We need the first double gear of a dish positioner's drive. It turns freely on a fixed 3 mm steel pin between two plates 12.5 mm apart; heights are from the motor-side plate's inner face.

It is driven by an acetal pinion of 15 teeth, from 8.0 to 12.1, on an axis 15 mm to one side. It drives an acetal wheel of 45 teeth, from 4.5 to 7.5, on an axis 15 mm to the other side. Both stages are 3:1, module 0.5, 20°; pinions are shifted outward and wheels inward by 0.3 module. Above its teeth, the driven gear has a hub of 2.9 mm radius that passes beside this part.

Speed is up to 1,870 rpm, input torque 9 mN m at most. Keep it quiet and cheap at 30,000 a year. Greased, −25 to +70 °C, outdoors in a housing that breathes and lets in damp air.

Two 3:1 stages give a 45-tooth wheel and a 15-tooth pinion on one body. The pinion passes about 25 mN m, or 7 N at its teeth, so plastic is strong enough and much quieter than steel at this speed. Both mating gears are acetal; this one is PA12, because unlike plastics wear each other less. The cheaper PA6 swells in damp air, by about 1.3% at 80% humidity. That adds 0.15 mm to the wheel's radius, and its tips have only 0.125 mm of room above the driving pinion's roots, so a gear of PA6 can bind. PA12 adds only about 0.03 mm. At +70 °C the two gears grow into the gap by another 0.08 mm, which makes 0.11 mm and still fits. PA12 costs more a kilo, but the gear weighs only 1.4 g.

One moulding holds wheel, pinion and hubs true to each other. The wheel's face is 3 mm, from 8.5 to 11.5, inside the driving pinion's length. The pinion runs from 3.7 to 8.5, past both sides of the wheel it drives. With a tip radius of 11.6 mm, the wheel clears the neighbour's hub by half a millimetre.

Slim hubs reach toward both plates and keep the gear in place. The upper one ends 0.3 mm early, to leave room for the gate mark. The bore is 3.12 mm over its upper 7.5 mm, and wider below, so that only one accurate length has to be moulded.

CAD program (CadQuery, mm):

```python
"""First gear, of PA12, along z; the motor-side plate's inner face is at z = 20.9."""

import math
import cadquery as cq

STAGES = [(0.5, 15, 45), (0.5, 15, 45), (0.5, 14, 58), (0.7, 14, 40), (0.7, 18, 42)]  # module, pinion, wheel
SHIFT, GEAR_BACKLASH = 0.3, 0.06  # pinions are shifted out and wheels in
GATE_ROOM = 0.3
MOTOR_FACE = 19.4
PLATE_T = 1.5
SPACER_L = 14
END_FLOAT = 0.2
GEAR_START, GEAR_END = MOTOR_FACE + PLATE_T + END_FLOAT, MOTOR_FACE + SPACER_L - END_FLOAT
FIRST_LEVELS = (24.6, 29.4, 32.4)
GEAR_BORE = 3.12
GEAR_LAND = 7.8
FAST_HUB_R = 2.8


def polar(r, angle):
    return (r * math.cos(math.radians(angle)), r * math.sin(math.radians(angle)))


def cone(r, tip, root, draft):
    """A round boss or core along z: radius r at its tip, wider at its root."""
    height = abs(tip - root)
    return cq.Solid.makeCone(
        r + height * math.tan(math.radians(draft)), r, height, cq.Vector(0, 0, root), cq.Vector(0, 0, tip - root)
    )


def gear(module, teeth, shift, z0, z1):
    """An involute gear of 20 degrees with a tooth on +x."""
    pitch = module * teeth / 2
    angle = math.radians(20)
    base, tip, root = pitch * math.cos(angle), pitch + module * (1 + shift), pitch - module * (1.25 - shift)
    thick = module * (math.pi / 2 + 2 * shift * math.tan(angle)) - GEAR_BACKLASH

    def half(r):
        roll = math.acos(min(base / r, 1))
        return math.degrees(thick / 2 / pitch + math.tan(angle) - angle - math.tan(roll) + roll)

    foot = max(base, root) if base > root + 0.1 * module else root
    middle = (foot + tip) / 2
    outline = cq.Workplane("XY", origin=(0, 0, z0)).moveTo(*polar(root, -half(foot)))
    for k in range(teeth):
        a = 360 * k / teeth
        if k > 0:
            outline = outline.lineTo(*polar(root, a - half(foot)))
        if foot > root:
            outline = outline.lineTo(*polar(foot, a - half(foot)))
        outline = (
            outline.threePointArc(polar(middle, a - half(middle)), polar(tip, a - half(tip)))
            .lineTo(*polar(tip, a + half(tip)))
            .threePointArc(polar(middle, a + half(middle)), polar(foot, a + half(foot)))
        )
        if foot > root:
            outline = outline.lineTo(*polar(root, a + half(foot)))
    return outline.close().extrude(z1 - z0)


a, b, c = FIRST_LEVELS
pinion = gear(STAGES[1][0], STAGES[1][1], SHIFT, a, b)
wheel = gear(STAGES[0][0], STAGES[0][2], -SHIFT, b, c)
bore = cq.Workplane("XY", origin=(0, 0, GEAR_START)).circle(GEAR_BORE / 2).extrude(GEAR_END - GEAR_START)

result = (
    pinion.union(wheel)
    .union(cone(FAST_HUB_R, GEAR_START, a, 1))
    .union(cone(FAST_HUB_R, GEAR_END - GATE_ROOM, c, 1))
    .cut(bore)
    .cut(cone(GEAR_BORE / 2 + 0.1, GEAR_END - GEAR_LAND, GEAR_START, 1))
)
```
